A 3.8 kg battery, 200 mm wide, 135 mm deep and 72 mm high with edges rounded to 3 mm, lies on the steel base plate of an indoor robot. Two straps hold it down and stop it moving forward and back; their feet stand on the base plate just outside its front and rear faces. The part wanted here, 50 a year, keeps the battery from sliding sideways, where a bump at a door strip may push it with three times its weight, 112 N. From the battery's centre, the base plate can take screws only within 38 mm to either side, because air windows begin there.

Sideways location needs only a floor and two upturned ends, so the tray is a shallow U of 2.28 mm DC01 steel, laser-cut, bent and zinc plated.

The ends stand 201 mm apart inside, 0.5 mm off the battery on each side. The inner bend radius equals the sheet, 2.28 mm, and so clears the battery's 3 mm edges; it lies flat on the floor. The ends rise to 22 mm. If the whole 112 N pushed at the top of one, 20 mm above the floor, 2.2 N m on a 100 mm wide bend would give about 26 MPa, far below yield.

At 100 mm the tray is narrower than the battery's 135 mm depth, which leaves the straps' feet free. Two M3 screws, 25 mm either side of the middle, reach solid plate. They are countersunk so that nothing presses into the battery.

The part in CadQuery (millimetres):

```python
"""Battery tray."""

import cadquery as cq

STEEL_T = 2.28
CLEAR = {3: 3.4, 4: 4.5, 5: 5.5, 6: 6.6, 8: 9, 10: 11}  # clearance holes
SUNK_HEADS = {3: (6.72, 2), 4: (8.96, 2.5), 6.35: (13, 4)}  # ISO 10642, and a 1/4-20 screw (6.35): head, socket
BATTERY = (200, 135, 72)
TRAY_W = 100
SIDES = (-1, 1)

TRAY_HOLES = [(s * TRAY_W / 4, 0) for s in SIDES]

inside = BATTERY[0] + 2 * 0.5
channel = (
    cq.Workplane("XY", origin=(0, 0, STEEL_T))
    .box(inside, TRAY_W, 22, centered=(True, True, False))
    .edges("|Y and <Z")
    .fillet(STEEL_T)
)
tray = (
    cq.Workplane("XY")
    .box(inside + 2 * STEEL_T, TRAY_W, 22, centered=(True, True, False))
    .edges("|Y and <Z")
    .fillet(2 * STEEL_T)
    .cut(channel)
    .edges("|X and >Z")
    .fillet(4)
    .copyWorkplane(cq.Workplane("XY", origin=(0, 0, STEEL_T)))
    .pushPoints(TRAY_HOLES)
    .cskHole(CLEAR[3], SUNK_HEADS[3][0], 90)
)

result = tray
```
